A small motor's rotor has ten magnets bonded round a steel yoke on its shaft. We need a ring for each end of the magnet row. It closes the row, supports the end of the thin sleeve over the magnets, and gives the balancer metal to remove.

The shaft seat is 16.03 mm in diameter. The sleeve is 28.6 mm inside and only 0.2 mm thick; it will be cut to end flush with the rings and bonded to them. Up to 2.5 mm of length is free at each end, and the shaft's seat will be cut to suit. The rotor weighs 0.29 kg and turns at up to 4,000 rpm. The ring touches the magnets' ends and must not carry their flux from pole to pole. 6,000 a year.

Steel would short the magnets at their ends, so the ring has to be non-magnetic. Among such metals I want a heavy one that cuts cleanly, because the balancer will drill it. Brass C360 does both, and the ring is simply turned from bar and reamed.

The outside is 28.55 mm, so it backs the sleeve's end and leaves room for the bond. At the sleeve's full 28.6 mm there would be none: the press on the shaft swells the ring by up to 0.02 mm, so it would stretch the thin sleeve and scrape off the glue. The smaller size leaves at least 0.03 mm on the diameter for glue. The bore is 16 mm, a 0.03 mm press on the shaft.

Thickness is the free size, and 2 mm is enough. The balancer must not drill through it, because the magnets lie right behind. A flat-bottomed 3 mm hole, 1.5 mm deep, takes out 10.6 mm³, or 0.09 g, at about 11 mm radius. That corrects 1.0 g mm, over half of the 1.7 g mm that balance grade G2.5 allows this rotor at 4,000 rpm. A few holes will do, and more thickness would only lengthen the rotor.

All edges have 0.3 mm chamfers, which also help the ring on to the shaft and into the sleeve.

The model, in build123d:

```python
"""Balance ring."""

from build123d import *

GLUE_GAP = 0.05  # on the diameter, under the sleeve; the press on the shaft takes up to 0.02 of it
EDGE = 0.3
YOKE_BORE = 16
MAGNET_D = 28.6
BALANCE_T = 2


def chamfered(outer, inner=None):
    """The corners (radius, z) of a turned section, outside and inside, with their chamfers."""
    inner = inner or [(0, outer[0][1]), (0, outer[-1][1])]
    ring = [(p[0] / 2, p[1], p[2] if len(p) > 2 else 0) for p in outer + inner[::-1]]
    corners = []
    for k, (r, z, size) in enumerate(ring):
        ways = [Vector(q[0] - r, q[1] - z).normalized() * size for q in (ring[k - 1], ring[(k + 1) % len(ring)])] if size else [Vector(0, 0)]
        corners.append([(r + way.X, z + way.Y) for way in ways])
    return sum(corners[: len(outer)], []), sum(corners[len(outer) :], [])[::-1]


def section(outer, inner=None):
    outside, inside = chamfered(outer, inner)
    with BuildSketch(Plane.XZ) as sketch:
        Polygon(*outside, *inside[::-1], align=None)
    return sketch.sketch


def plain(d, length, edge=EDGE):
    return [(d, 0, edge), (d, length, edge)]


BALANCE_OUT, BALANCE_IN = plain(MAGNET_D - GLUE_GAP, BALANCE_T), plain(YOKE_BORE, BALANCE_T)

with BuildPart() as ring:
    revolve(section(BALANCE_OUT, BALANCE_IN), Axis.Z)

result = ring.part
```
